- Top of a welded leg, on which a gantry's bridge is bolted at site.
- Datum: the middle of the leg's width and of the bridge's depth; x points outward, y along the travel.
- Below: leg walls with outer faces at x = ±172 mm, cross webs at y = ±244 mm, and gussets under the inner side that reach 130 mm beyond the wall.
- Above: the bridge's foot, 27 mm thick, with 22 mm holes at x = ±40 and ±120, y = ±287 mm, and 16 mm dowel holes at x = -240, y = ±287 mm.
- Three cables and three oil lines pass down through the middle, in a 110 mm way.
- Loads: 14 kN down; 21 kN along y in an emergency stop, acting 350 mm above the joint.
- The joint must come apart and go back in the same place.
- 24 a year.

The joint sees its worst load when the bridge is stopped hard. The tipping moment is 21 x 0.35 = 7.4 kN m. Over bolts 574 mm apart that pulls 12.8 kN, or 3.2 kN on each of four M20 screws.

The cap is S235 plate, 484 x 650 mm. It starts at 30 mm thick; 3 mm is milled off after welding to give a flat seat. The 27 mm left holds eight M20 threads directly, with more than one diameter of engagement, so no nuts have to be held inside the leg.

The plate reaches 140 mm further inboard than the leg and rests there on the gussets. The two 16 mm dowel holes lie in that part, where they are open from below and a dowel can be driven out. A 110 mm hole in the middle passes the lines.

The model, in CadQuery:

```python
"""Leg cap."""

import cadquery as cq


def row(count, pitch, middle=0):
    return [middle + (i - (count - 1) / 2) * pitch for i in range(count)]


def grid(xs, ys):
    return [(x, y) for x in xs for y in ys]


LEG_W = 320
LEG_WALL = 12
LEG_OUT = LEG_W / 2 + LEG_WALL
SLAB_T = 27
KNEE = 140
CAP_L = 650
CABLE_WAY = 110
CAP_BOLTS, CAP_DOWELS = grid(row(4, 80), row(2, 574)), [(-240, -287), (-240, 287)]


def seat_plate(bolt_hole):
    """The cap of a leg, or the bridge's foot on it."""
    return (
        cq.Workplane("XY")
        .box(2 * LEG_OUT + KNEE, CAP_L, SLAB_T, centered=(True, True, False))
        .edges("|Z")
        .fillet(5)
        .translate((-KNEE / 2, 0, 0))
        .faces(">Z")
        .workplane(origin=(0, 0, SLAB_T))
        .hole(CABLE_WAY)
        .pushPoints(CAP_BOLTS)
        .hole(bolt_hole)
        .pushPoints(CAP_DOWELS)
        .hole(16)
    )


result = seat_plate(20)
```
